On the left side of a drone's tail cone sits the fixed half of a plug-in tailplane joint. Measure from the nose of the joint's section and from its chord plane.

The section is symmetric, 195 mm long and about 23 mm thick; the cone's foam backs it 7.4 mm behind the joint's face, as far as 152 mm. The foam's recess is only about 6 mm deep at the nose and runs out further aft, so the rim stands proud of it. A 10 mm carbon sleeve crosses the cone at 96 mm and ends 2 mm short of the joint's face; the tailplane's 8 mm spar slides into it. A 3.6 mm peg, 5 mm long, enters at 21 mm and brings up to 8.5 N. A servo socket 10 x 4 mm sits at 45 mm.

At 63 mm, 3.5 mm below the chord plane, a 5 mm latch pin enters by 6.2 mm. It is caught by a slider 10.4 mm wide that moves 1.2 mm, pressed down by a spring 4 mm across and 7.5 mm long. A cover 1 mm thick keeps both in from behind, 6.4 mm from the joint's face; its two 1.86 mm pegs, 3 mm long, are pressed in 9.6 mm above the pin and 4.7 mm to either side of it. The slider's button must come out underneath.

We need 1,000 a year.

One piece has to align spar, peg, plug and latch, so it is an injection moulding in PA6: a 2 mm web at the joint's face, with a rim about 1.5 mm thick behind it.

A collar round the spar takes the sleeve in a 10.1 mm bore. In front of it the web has an 8.3 mm hole, which passes the spar but stops the sleeve. The peg's hole is 3.8 mm, close enough to hold the tailplane's angle.

The latch needs the most height. From the underside it is 8 mm to the pin, 12 mm more to the spring's foot and 1.5 mm of wall: 21.5 mm in a section of 23 mm. The housing's walls guide the slider and seat the spring, and the rim opens below for the button. Two posts beside the spring take the cover's pegs in 1.8 mm holes. The pockets for latch and sleeve are drafted and open to the back, so the core pulls straight out.

The model, in build123d:

```python
"""Tail socket left.

x runs out from the aircraft's centre plane, y aft from the aircraft's nose, z up from the chord plane.
The section's nose is at y = 1041, the joint's face at x = 46.4.
"""

import math
from functools import cache
from build123d import *

TRAILING_EDGE = 3.2  # thickness of every trailing edge: the foam fills no less
TAILPLANE = [(56, 1041, 1236, 22), (150, 1057, 1235, 20), (260, 1073, 1234, 17), (290, 1081, 1234, 15), (308, 1097, 1234, 12),
             (317, 1126, 1233, 8), (321, 1170, 1233, 4)]
DRAFT, WEB, RIM, SOCKET = 1, 2, 1.6, 7.4  # draft in degrees, web, nominal rim, the socket's depth
TAIL_ROOT_X = 39 + SOCKET
PIN_DEPTH = 8
PIN_D = 5
LATCH_BACK = 6.4
LATCH_PEGS = [(-4.7, -9.6), (4.7, -9.6)]
LATCH_PEG = (1.8, 3)
LATCH_SPRING = (4, 0.5, 7.5, 9.5)
TAIL_SPAR = (1137, 8, 275)
TAIL_PEG = (1062, 3.6, 5)  # sets the tailplane's angle: y, diameter, length
TAIL_LATCH_Y, TAIL_WIRE_Y = 1104, 1086  # the latch's button is under the tailplane
SERVO_CONNECTOR = (10, 4, 6)  # between tail cone and tailplane
CUT = Mode.SUBTRACT
X = Vector(1, 0, 0)
Z = Vector(0, 0, 1)


def block(x0, x1, y0, y1, z0, z1):
    return Solid.make_box(abs(x1 - x0), abs(y1 - y0), abs(z1 - z0), Plane((min(x0, x1), min(y0, y1), min(z0, z1))))


def bar(a, b, d, d2=None):
    """A cylinder, or a cone, from a to b."""
    a, b = Vector(a), Vector(b)
    if d2 is None:
        return Solid.make_cylinder(d / 2, (b - a).length, Plane(a, z_dir=b - a))
    return Solid.make_cone(d / 2, d2 / 2, (b - a).length, Plane(a, z_dir=b - a))


def post(x, y, z0, z1, d, draft=0.0):
    """An upright round of diameter d at z0 that narrows toward z1 by the draft angle."""
    return bar((x, y, z0), (x, y, z1), d, d - 2 * abs(z1 - z0) * math.tan(math.radians(draft)) if draft else None)


def outline(points, radius=0.0):
    """A face through corners (x, y) or (x, y, radius), anticlockwise whichever way they are given."""
    if sum(a[0] * b[1] - a[1] * b[0] for a, b in zip(points, points[1:] + points[:1])) < 0:
        points = points[::-1]
    face = Face(Wire.make_polygon([p[:2] for p in points]))
    for p in points:
        if r := p[2] if len(p) > 2 else radius:
            face = face.fillet_2d(r, [min(face.vertices(), key=lambda v: math.dist((v.X, v.Y), p[:2]))])
    return face


def both_sides(points):
    """Corners of the half at +x, completed about x = 0."""
    return points + [(-p[0], *p[1:]) for p in points[::-1]]


def prism(face, start, end, plane=Plane.XY, draft=0.0):
    """The face laid on the plane and extruded from start to end, narrowing by the draft angle."""
    if not draft:
        return plane * Solid.extrude(face.translate((0, 0, start)), Z * (end - start))
    solid = Solid.extrude_taper(face, Z * abs(end - start), draft)
    return plane * (solid if end > start else solid.mirror(Plane.XY)).translate((0, 0, start))


def frame(origin, y, z):
    return Location(Plane(origin, x_dir=Vector(y).cross(Vector(z)), z_dir=z))


def fullness(s):
    """Thickness along the chord of a NACA four-digit section, 1 at its thickest."""
    return 2.969 * math.sqrt(s) - 1.26 * s - 3.516 * s ** 2 + 2.843 * s ** 3 - 1.036 * s ** 4


def tail_curve(front, back, thickness):
    """The joint's symmetric section, about height 0."""
    return lambda s: (front + (back - front) * abs(s), math.copysign(thickness / 2 * fullness(abs(s)) + TRAILING_EDGE / 2 * abs(s), s))


def foil(curve, x, inset=0.0, end=1.0):
    """A section as a wire in the plane at x; inset shrinks it all round, end cuts it short."""
    points = []
    for k in range(-16, 17):
        t = k / 16
        s, before, after = (math.copysign(end * (1 - math.cos(min(abs(v), 1) * math.pi / 2)), v) for v in (t, t - 0.01, t + 0.01))
        (y, z), (y0, z0), (y1, z1) = curve(s), curve(before), curve(after)
        length = math.hypot(y1 - y0, z1 - z0)
        points.append(Vector(x, y + inset * (z1 - z0) / length, z - inset * (y1 - y0) / length))
    return Wire([Edge.make_spline(points, parameters=list(range(33))), Edge.make_line(points[-1], points[0])])


def band(curve, x0, x1, inset0, inset1, end=1.0):
    """A slice of constant section, drafted by the difference of its two insets."""
    return Solid.make_loft([foil(curve, x0, inset0, end), foil(curve, x1, inset1, end)], ruled=True)


TAIL_CURVE = tail_curve(*TAILPLANE[0][1:])
SLIDER_FOOT = -4.5
SPRING_FOOT = SLIDER_FOOT - LATCH_SPRING[2]


def latch_housing(at):
    """The walls that guide a slider and seat its spring"""
    corners = both_sides([(3.7, SPRING_FOOT - 1.5), (3.7, -8), (6.9, -8), (6.9, PIN_DEPTH - 1)])
    return prism(outline(corners), WEB - 0.5, LATCH_BACK, draft=DRAFT).fuse(*(post(x, y, WEB - 0.5, LATCH_BACK, 4.6, DRAFT) for x, y in LATCH_PEGS)).moved(at)


def latch_pocket(at):
    corners = both_sides([(2.3, SPRING_FOOT - 0.04), (2.3, -6.5), (5.5, -6.5), (5.5, PIN_DEPTH - RIM), (2.8, PIN_DEPTH - RIM), (2.8, PIN_DEPTH + 2)])
    return [prism(outline(corners), SOCKET + 0.1, WEB, draft=DRAFT).moved(at), post(0, 0, -1, WEB + 1, PIN_D + 0.15).moved(at),
            *(post(x, y, LATCH_BACK - LATCH_PEG[1] - 0.3, SOCKET, LATCH_PEG[0]).moved(at) for x, y in LATCH_PEGS)]


TAIL_PIN_Z = PIN_DEPTH - TAIL_CURVE((TAIL_LATCH_Y - TAILPLANE[0][1]) / (TAILPLANE[0][2] - TAILPLANE[0][1]))[1]


def tailplane_latch(side=1):
    """The latch's own axes: y down toward its button, z along the pin into the socket, from the joint's face."""
    return frame((side * TAIL_ROOT_X, TAIL_LATCH_Y, TAIL_PIN_Z), -Z, -X * side)


def servo_connector_seat():
    wide, high, _ = SERVO_CONNECTOR
    return block(TAIL_ROOT_X - WEB - 1, TAIL_ROOT_X + WEB + 1, TAIL_WIRE_Y - wide / 2 - 0.1, TAIL_WIRE_Y + wide / 2 + 0.1, -high / 2 - 0.1, high / 2 + 0.1)


@cache
def make_tail_socket_left():
    y, d, _ = TAIL_SPAR
    back = TAIL_ROOT_X - SOCKET
    with BuildPart() as rib:
        add(band(TAIL_CURVE, back, TAIL_ROOT_X, 0, 0.12))
        add(band(TAIL_CURVE, back - 0.1, TAIL_ROOT_X - WEB, RIM - 0.1, RIM + 0.05, 0.955), mode=CUT)
        add([bar((TAIL_ROOT_X - 1, y, 0), (back, y, 0), d + 5.4, d + 5.1), latch_housing(tailplane_latch())])
        add([bar((TAIL_ROOT_X - WEB, y, 0), (back, y, 0), d + 2.1, d + 2.25), bar((back, y, 0), (TAIL_ROOT_X, y, 0), d + 0.3),
             servo_connector_seat(), bar((back, TAIL_PEG[0], 0), (TAIL_ROOT_X, TAIL_PEG[0], 0), TAIL_PEG[1] + 0.2), *latch_pocket(tailplane_latch())], mode=CUT)
    return rib.part


result = make_tail_socket_left()
```
